Under the 8 mm floor plate of a self-steering robot, a long tension spring of 4 mm wire pulls the steering head toward the load, and this piece holds the spring's fixed end. The hook's middle must lie 35 mm below the plate's underside. The pull runs parallel to the plate, changes direction by a few degrees as the head swings, and varies between about 230 and 310 N on every lap of a pallet; it reaches 410 N when the head is turned to its far lock by hand. Yearly need: 200, for dry indoor use.

A hook that swings a few degrees wants a round seat, so I turn a post from S355 bar. The post is 16 mm across and 43 mm long, with a groove 5 mm wide and 11 mm across, centred at 35 mm. The 4 mm wire lies in it with 1 mm to spare and can't slide off the end.

Bending is worst at the plate: 410 N x 35 mm = 14.4 N m on a 16 mm section (402 mm³) gives 36 MPa, low enough for a load that changes at every corner. In the groove the lever is only 2.5 mm, so the thinner neck sees about 8 MPa.

A 10 mm spigot, 7 mm long, enters a hole in the floor plate. It sets the post's place for welding without a jig, and ends 1 mm short of the plate's upper face. The weld runs round the 16 mm shoulder.

CAD program (FreeCAD, mm):

```python
"""Spring anchor, drawn upside down: z = 0 is the floor plate's underside, and +z points down from it."""

import FreeCAD as App
import Part
from FreeCAD import Vector

PLATE_T = 8
POST_D = 16
SPIGOT_D = 10
ANCHOR_HOOK = 35
HOOK_D = 11


def turned(profile):
    """Revolves a half section of (radius, height) about the z axis."""
    points = [Vector(r, 0, z) for r, z in profile]
    section = Part.Face(Part.makePolygon(points + points[:1]))
    return section.revolve(Vector(0, 0, 0), Vector(0, 0, 1), 360)


def stepped(steps, start=0, edge=0.5):
    """The half section of a shaft of (diameter, end) steps, with a lead-in at both ends and on every free edge."""
    profile, z = [(0, start)], start
    for k, (d, end) in enumerate(steps):
        before, after = steps[k - 1][0] if k else 0, steps[k + 1][0] if k + 1 < len(steps) else 0
        profile += [(d / 2 - edge, z), (d / 2, z + edge)] if before < d - 3 * edge else [(d / 2, z)]
        profile += [(d / 2, end - edge), (d / 2 - edge, end)] if after < d - 3 * edge else [(d / 2, end)]
        z = end
    return [*profile, (0, z)]


length = ANCHOR_HOOK + 8
hook = ANCHOR_HOOK

post = turned(stepped([(SPIGOT_D, 0), (POST_D, hook - 2.5), (HOOK_D, hook + 2.5), (POST_D, length)], 1 - PLATE_T))

result = post
Part.show(result)
```
